We need the last intermediate gear in a valve actuator. It turns slowly on a fixed, hardened 4 mm pin between two plates 24 mm apart. Heights start at the lower plate.

- It drives a sector of a 64-tooth wheel: module 1.25, 20°, shift -0.4, at 47.5 mm centres, from 1.2 to 9.2 mm. Ratio 64 : 12.
- A 12-tooth pinion drives it: module 1, shift +0.4, at 31 mm centres, from 7.25 to 19 mm. Ratio 50 : 12.
- The sector's hub, 37.5 mm across, stands above its teeth.
- Another wheel begins at 19 mm, on the driving pinion's axis.
- A loose sleeve, 8 mm across and 7 mm long, fills the pin above the gear, with 0.5 mm of end play in all.
- A stall puts 30 N m on the sector.
- Greased for life. 20,000 a year.

A stall of 30 N m at the sector's 40 mm pitch radius loads the small teeth with 750 N, or 94 N per mm of the sector's 8 mm face. The large teeth see 30 x 12/64 / 0.025 = 225 N. Both sets are therefore steel, hardened to 50 HRC.

At this volume pressing and sintering makes both sets together, with no tooth cutting. The pinion's teeth run from 0.25 to 11 mm and join the wheel directly. The wheel is 5 mm thick and clears the sector by 1.8 mm. Its tips reach 25.6 mm, which leaves 3 mm to the sector's hub.

Five 8 mm holes lighten the wheel. A 12 mm hub, 0.75 mm high, gives the sleeve a face to run on and brings the gear to 16.5 mm. Only the bore is ground, to 4.05 mm, and it runs on the pin in grease.

The part in CadQuery (millimetres):

```python
"""Fifth gear."""

import math
import cadquery as cq

DEDENDUM = 1.25  # in modules
WHEEL_MODULE, WHEEL_TEETH = 1, 50
PINION_MODULE, PINION_TEETH = 1.25, 12
SHIFT, PRESSURE_ANGLE = 0.4, 20  # the wheels are shifted back as far
BACKLASH = 0.12
PINION_SHARE = 0.3  # of the backlash
END_PLAY = 0.25
METAL_PLAY = 0.05
PINION, WHEEL = (END_PLAY, 11), (11, 16)  # spans of the teeth above the lower plate
HUB_D, PIN_D = 12, 4
STEEL_GEAR_LENGTH = 16.5
WINDOW_D = 8  # five holes lighten each steel wheel
GAP = 24


def polar(radius, angle):
    return (radius * math.cos(math.radians(angle)), radius * math.sin(math.radians(angle)))


def teeth(m, count, shift, backlash, span):
    """Involute teeth with round roots and a tooth on +x."""
    alpha, pitch = math.radians(PRESSURE_ANGLE), 360 / count
    base, tip, root = m * count / 2 * math.cos(alpha), m * (count / 2 + 1 + shift), m * (count / 2 - DEDENDUM + shift)
    involute = lambda angle: math.tan(angle) - angle
    thickness = m * (math.pi / 2 + 2 * shift * math.tan(alpha)) - backlash
    half = lambda r: math.degrees(thickness / (m * count) + involute(alpha) - involute(math.acos(min(base / r, 1))))
    foot = max(base, root + 0.3 * m)
    radii = [foot + (tip - foot) * share for share in (0, 0.1, 0.35, 0.65, 1)]
    outline = cq.Workplane("XY", origin=(0, 0, span[0])).moveTo(*polar(foot, -half(foot)))
    for k in range(count):
        at = k * pitch
        outline = (
            outline.spline([polar(r, at - half(r)) for r in radii[1:]], includeCurrent=True)
            .threePointArc(polar(tip, at), polar(tip, at + half(tip)))
            .spline([polar(r, at + half(r)) for r in radii[-2::-1]], includeCurrent=True)
            .threePointArc(polar(root, at + pitch / 2), polar(foot, at + pitch - half(foot)))
        )
    return outline.close().extrude(span[1] - span[0])


wheel = teeth(WHEEL_MODULE, WHEEL_TEETH, -SHIFT, BACKLASH * (1 - PINION_SHARE), WHEEL)
pinion = teeth(PINION_MODULE, PINION_TEETH, SHIFT, BACKLASH * PINION_SHARE, PINION)
hub = (
    cq.Workplane("XY", origin=(0, 0, WHEEL[1]))
    .circle(HUB_D / 2)
    .extrude(PINION[0] + STEEL_GEAR_LENGTH - WHEEL[1])
)

# The bore and the windows of the steel wheel
gear_holes = (
    cq.Workplane("XY")
    .circle((PIN_D + METAL_PLAY) / 2)
    .polarArray(0.31 * WHEEL_MODULE * WHEEL_TEETH, 0, 360, 5)
    .circle(WINDOW_D / 2)
    .extrude(GAP)
)

result = (
    wheel.union(pinion)
    .union(hub)
    .edges("%CIRCLE")
    .filter(lambda e: e.IsClosed() and abs(e.Center().z - WHEEL[1]) < 1e-4)
    .fillet(0.6)
    .cut(gear_holes)
)
```
